Seven motor leads pass through a window in a 3 mm aluminium wall between a brake and a resolver. They must not chafe, and brake dust must not get through.

Origin: shaft axis at the wall's brake side; y up. The window is 21 wide, from y = 25.5 to 39, corner radius 3, and widens by 3° a side toward the resolver. Three phase leads, 1.8 in diameter, cross at y = 36.7, x = 0, −3.75 and −7.5. Two sensor leads of 1.1 lie side by side about x = 7.5 at the same height, and need 5 mm of insulation to the nearest phase. Two brake leads of 1.2 come side by side at (0, 27.7) through a 4 mm hole, 5.2 long, in the steel brake body that lies against the wall. Above y = 35.5 that body has an open channel 22 wide.

The part goes on from the resolver side, and for service it must come off and go back while both ends of every lead stay fixed. It is hot there, up to 120 °C. 6,000 a year.

Silicone stands the heat and stretches over the leads, so the part is pressed in a hot mould that parts at its rear face.

The body follows the window's tapered shape, 0.3 larger all round, so it wedges in from the wide side and seals. It stands 1 mm proud at the rear. A barb 14 wide snaps over the window's upper edge, into the brake's open channel, and keeps it from backing out.

The holes are the leads' own size and grip them. From the nearer sensor lead to the nearest phase lead there is 5.5 of solid rubber. A spigot 4.9 long goes into the brake's hole and lines all but its last 0.3, to keep the two thin brake leads off the steel.

The sensor leads and the brake leads lie in pairs, and each lead has its own round hole, of 1.1 for the sensor leads and 1.2 for the brake leads. A straight-sided slot for each pair, with 0.1 of play at the brake leads, would stay open between the round leads: 0.26 mm² at the sensor leads and 0.76 mm² at the brake leads, which the squeeze is too slight to fill. The two holes of a pair overlap by 0.02, so that no film of rubber has to be moulded between them. The gap that this leaves between the leads is at most 0.02 wide, and the squeeze closes it.

In service both ends of each lead stay fixed, so nothing can be threaded through. A knife slit runs from each hole, or from where the two holes of a pair meet, to the edge, upward for the upper row and downward for the brake leads. The window's squeeze closes the slits again.

The model, in CadQuery:

```python
"""Lead grommet. Grips the leads in the window, lines the brake's lead hole and keeps brake dust from the resolver. Knife slits let it on and off the leads sideways.

z = 0 lies 5.2 from the wall's brake side, toward the brake; the resolver is toward -z."""

import math
import cadquery as cq

WEB_AT = 5.2
WEB_T = 3
WINDOW_W, WINDOW_FROM, WINDOW_TO = 21, 25.5, 39  # for the leads
BRAKE_L = 16.2
COIL_POCKET_DEPTH = 11
BRAKE_LEAD_HOLE = 4
BRAKE_LEAD_AT = 27.7
PHASE_WIRE = 1.8
BRAKE_WIRE = 1.2
SENSOR_WIRE = 1.1
WIRE_LAP = 0.02  # the two holes of a pair overlap, so that no film is moulded between them
LANE, PHASE_LANES, SENSOR_LANE = 36.7, {"U": 0, "V": -3.75, "W": -7.5}, 7.5  # 5.5 of rubber parts the sensor's leads from the phases
GROMMET_SQUEEZE, GROMMET_LIP, GROMMET_SLIT = 0.3, 1, 0.1
BARB_W, BARB_REACH, BARB_H = 14, 0.8, 1.6


def lean(height, angle):
    return height * math.tan(math.radians(angle))


def window_outline(z, more=0):
    """The window in the web, which widens toward the rear."""
    d = more + lean(-WEB_AT - z, 3)
    return (
        cq.Sketch()
        .rect(WINDOW_W + 2 * d, WINDOW_TO - WINDOW_FROM + 2 * d)
        .vertices()
        .fillet(3 + d)
        .moved(cq.Location((0, (WINDOW_FROM + WINDOW_TO) / 2, z)))
    )


slit = True

rear, spigot = -WEB_AT - WEB_T - GROMMET_LIP, BRAKE_L - COIL_POCKET_DEPTH - 0.3
grommet = (
    cq.Workplane("XY")
    .placeSketch(*[window_outline(z, GROMMET_SQUEEZE) for z in (-WEB_AT, rear)])
    .loft()
)
grommet = grommet.union(
    cq.Workplane(
        obj=cq.Solid.makeCone(
            BRAKE_LEAD_HOLE / 2, BRAKE_LEAD_HOLE / 2 - 0.1, spigot, cq.Vector(0, BRAKE_LEAD_AT, -WEB_AT)
        )
    )
)

# A barb snaps over the web, in the brake's channel
barb = [(-BARB_REACH, 0), (BARB_REACH, 0), (BARB_REACH, BARB_H / 3), (0, BARB_H), (0.1 - BARB_REACH, BARB_H)]
grommet = grommet.union(
    cq.Workplane("YZ")
    .polyline([(WINDOW_TO + y, z - WEB_AT) for y, z in barb])
    .close()
    .extrude(BARB_W / 2, both=True)
)

# A round hole for each lead of a pair: a slot would let dust through between them
leads = (
    cq.Sketch()
    .push([(x, LANE) for x in PHASE_LANES.values()])
    .circle(PHASE_WIRE / 2)
    .reset()
    .push([(SENSOR_LANE + side * (SENSOR_WIRE - WIRE_LAP) / 2, LANE) for side in (-1, 1)])
    .circle(SENSOR_WIRE / 2)
    .reset()
    .push([(side * (BRAKE_WIRE - WIRE_LAP) / 2, BRAKE_LEAD_AT) for side in (-1, 1)])
    .circle(BRAKE_WIRE / 2)
    .reset()
)
if slit:
    leads = (
        leads.push(
            [(x, LANE + WINDOW_W / 2) for x in (*PHASE_LANES.values(), SENSOR_LANE)]
            + [(0, BRAKE_LEAD_AT - WINDOW_W / 2)]
        )
        .rect(GROMMET_SLIT, WINDOW_W)
        .reset()
    )
grommet = grommet.cut(
    cq.Workplane("XY", origin=(0, 0, rear)).placeSketch(leads.clean()).extrude(BRAKE_L)
)

result = grommet
```
